Three small tension springs return the latches of a breaker's mechanism, and all need a common fixed anchor between two upright plates. The plates are 120 mm apart inside and 6 mm thick, with 6 mm holes opposite each other. Measured from the left plate's inner face, the springs pull in planes 20, 51 and 74 mm away, with at most 100, 30 and 30 N. Their hooks are of 1.8, 1 and 1 mm wire and must not wander sideways, or they would rub on the latches. The anchor goes in before the right plate is put on, and nothing else may be needed to hold it. One per breaker, 600 a year.

The two plates can hold the bar themselves. It is 8 mm bright bar with ends turned down to 5.94 mm, which enter the plates' holes; the shoulders, 120 mm apart, keep it in place without a screw or clip. The ends finish flush with the plates' outer faces.

Each spring hooks into a neck 6 mm across and 3 mm wide, centred on its plane. The 1 mm step is enough to keep the thickest wire from climbing out.

The necks are the weak sections. Counting all three pulls in one direction, the middle neck sees 2.6 N m, about 125 MPa, which cold-drawn free-cutting steel carries. The bar is slender, so it is turned with its far end on a centre. Zinc plating finishes it.

CAD program (CadQuery, mm):

```python
"""Spring bar. Each of the three return springs hooks into a neck.
Z runs along the bar from the left plate to the right one; the left plate's inner face lies at z = -61."""

import cadquery as cq

RIGHT = (1, 0, 0)
LEFT = (-1, 0, 0)
RUN = 0.06
BUTTON_X = (-21, 24)
PLATE_T = 6
PLATE_X = (-61, 59)
OUTER_X = (PLATE_X[0] - PLATE_T, PLATE_X[1] + PLATE_T)
LATCH_T = 8
TRIP_X = -56
SPRING_NECK = 6
HOOK_SEAT = 15
HOOKS = [(TRIP_X, RIGHT), (BUTTON_X[0] - LATCH_T / 2, RIGHT), (BUTTON_X[1] + LATCH_T / 2, LEFT)]

# The ends that sit in the plates, chamfered
bar = (
    cq.Workplane("XY", origin=(0, 0, OUTER_X[0]))
    .circle((SPRING_NECK - RUN) / 2)
    .extrude(OUTER_X[1] - OUTER_X[0])
    .faces("<Z or >Z")
    .edges()
    .chamfer(0.5)
)

# The thicker length between the plates
body = cq.Workplane("XY", origin=(0, 0, PLATE_X[0])).circle(8 / 2).extrude(PLATE_X[1] - PLATE_X[0])
bar = bar.union(body)

# A neck for each spring hook
for x, way in HOOKS:
    neck = (
        cq.Workplane("XY", origin=(0, 0, x + way[0] * HOOK_SEAT - 1.5))
        .circle(8 / 2 + 1)
        .circle(SPRING_NECK / 2)
        .extrude(3)
    )
    bar = bar.cut(neck)

result = bar
```
